A drone's motor and the fixed can around it both have to sit true on a nylon arm pad, and this plate lies between them and the pad. Take the motor's axis as datum, with x along the arm. The motor's 28 mm base has four M3 threads, 5 mm deep, on a 19 mm circle at 45 degrees to x. It also has air openings on a 21 mm circle on the x and y axes, above 6 mm openings in the pad, and a shaft clip that needs an 8 mm hole. Under each M3 thread the pad has a pocket for a screw head, 6.6 mm wide and 2.2 mm deep. The can has a 32 mm bore and a 36 mm square foot, held by four M2.5 screws at ±14.5 mm in x and y that go on into the pad. The motor lifts with 12 N and twists with 0.2 N m, outdoors in dry weather. We need 180 a year.

The motor should be screwed to metal, since nylon creeps under a screw head and the joint then loosens. I mill the plate from aluminium 6061-T6, which lets the can's seat and the motor's holes be cut from one zero.

A 36 mm square flange, 2 mm thick, matches the can's foot and shares its four screws. On it stands a round pilot 1 mm high and 31.92 mm across, which centres the 32 mm bore with 0.08 mm of play. The motor sits on top of the pilot, so its screws clamp 3 mm of metal. An M3 × 8 button-head screw, put in from below, then fills the 5 mm of thread. Its head, 5.7 mm wide and 1.65 mm high, lies in the pad's pocket, so the plate sits flat; a cap head, 3 mm high, would hold it off the pad.

An 8 mm hole clears the shaft clip. Four 6 mm windows line up with the air openings and leave 3 mm of metal to the nearest screw holes.

CAD program (CadQuery, mm):

```python
"""Motor plate. Carries the motor and centres the can on it, so that no screw clamps nylon"""

import cadquery as cq

M25_CLEAR, M3_CLEAR = 2.8, 3.4
CAN_ID = 32
FLANGE_W, FLANGE_T, CAN_SCREW_PITCH = 36, 2, 29  # the square foot of plate and can
PILOT_H, PILOT_PLAY = 1, 0.08
CLIP_HOLE_D, WINDOW_D, WINDOW_PCD = 8, 6, 21
MOTOR_PCD = 19  # four M3 on the 19 mm circle of 22 mm outrunners

flange = (
    cq.Workplane("XY")
    .box(FLANGE_W, FLANGE_W, FLANGE_T, centered=(True, True, False))
    .edges("|Z")
    .fillet((FLANGE_W - CAN_SCREW_PITCH) / 2)
    .faces(">Z")
    .workplane()
    .rarray(CAN_SCREW_PITCH, CAN_SCREW_PITCH, 2, 2)
    .hole(M25_CLEAR)
)

plate = (
    flange.faces(">Z")
    .workplane()
    .circle((CAN_ID - PILOT_PLAY) / 2)
    .extrude(PILOT_H)
    .faces(">Z")
    .workplane()
    .hole(CLIP_HOLE_D)
    .polarArray(WINDOW_PCD / 2, 0, 360, 4)
    .hole(WINDOW_D)
    .polarArray(MOTOR_PCD / 2, 45, 360, 4)
    .hole(M3_CLEAR)
)

result = plate
```
